At the elbow of a vacuum robot's arm, a crossed-roller bearing of 30 x 55 x 10 mm is pushed up into the link against a lip, and something must hold its outer ring there from below. The bearing's lower face (z 0) stands 0.2 mm proud of the link around it; the outer ring's face runs from 47.5 to 55 mm in diameter, and the inner ring, which turns, ends at 37.5 mm. The recess in the link is 70 mm wide, and steel bands and a pulley pass under it from z -3.75 downward. The forearm hangs its weight, about 85 N, on the outer ring and tips it with up to 34 N m. Required: 300 a year, bare metal, nothing that traps gas.

Only 3.75 mm of height is free, so the clamp is a flat ring 3 mm thick, which leaves 0.75 mm over the pulley. Six M3 screws on a 61 mm circle are countersunk, since raised heads would catch the bands. Their threads in the link are blind, so each screw is drilled through to let the gas out.

The bore of 47 mm covers the whole face of the outer ring and stays nearly 5 mm clear of the inner one. The outside is 69 mm, a loose fit in the recess. The 0.2 mm gap makes sure that the ring grips the bearing first; once the screws are tight, its rim rests on the link as well.

The tipping moment loads the worst screw with about 4 x 34 / (6 x 0.061) = 370 N. Screw preload asks more of the ring: some 1.5 kN a screw pulls 3 mm outside the bearing's edge, where nothing backs the ring, and rolls it. At about 0.6 kN the rim, 7 mm out from that edge, has closed the gap, and the link then takes some 40% of the rest; the bearing is left with about 1.1 kN a screw, well above the tipping load. The roll of 0.2 / 7 = 0.029 rad puts a bending moment of 1.8 N m round the ring, and on the section modulus of 8.5 mm³ left at a countersink that is about 210 MPa. 6061 yields near 276 MPa, which would leave little reserve, so it is 7075, turned from tube, then drilled.

CAD program (CadQuery, mm):

```python
"""Elbow clamp ring."""

import cadquery as cq

CLEARANCE = {3: 3.4, 4: 4.5, 5: 5.5, 6: 6.6}
ELBOW_RING = (47, 69, 3)
ELBOW_RING_SCREWS = (61, 6)  # pitch circle diameter, count

bore, outside, thickness = ELBOW_RING
pitch_circle, count = ELBOW_RING_SCREWS
m = 3

ring = (
    cq.Workplane("XY")
    .circle(outside / 2)
    .circle(bore / 2)
    .extrude(-thickness)
    .edges("%CIRCLE")
    .chamfer(0.2)
)

# screws countersunk from below
ring = (
    ring.faces("<Z")
    .workplane(origin=(0, 0, -thickness))
    .polarArray(pitch_circle / 2, 0, 360, count)
    .cskHole(CLEARANCE[m], 2.24 * m, 90)
)

result = ring
```
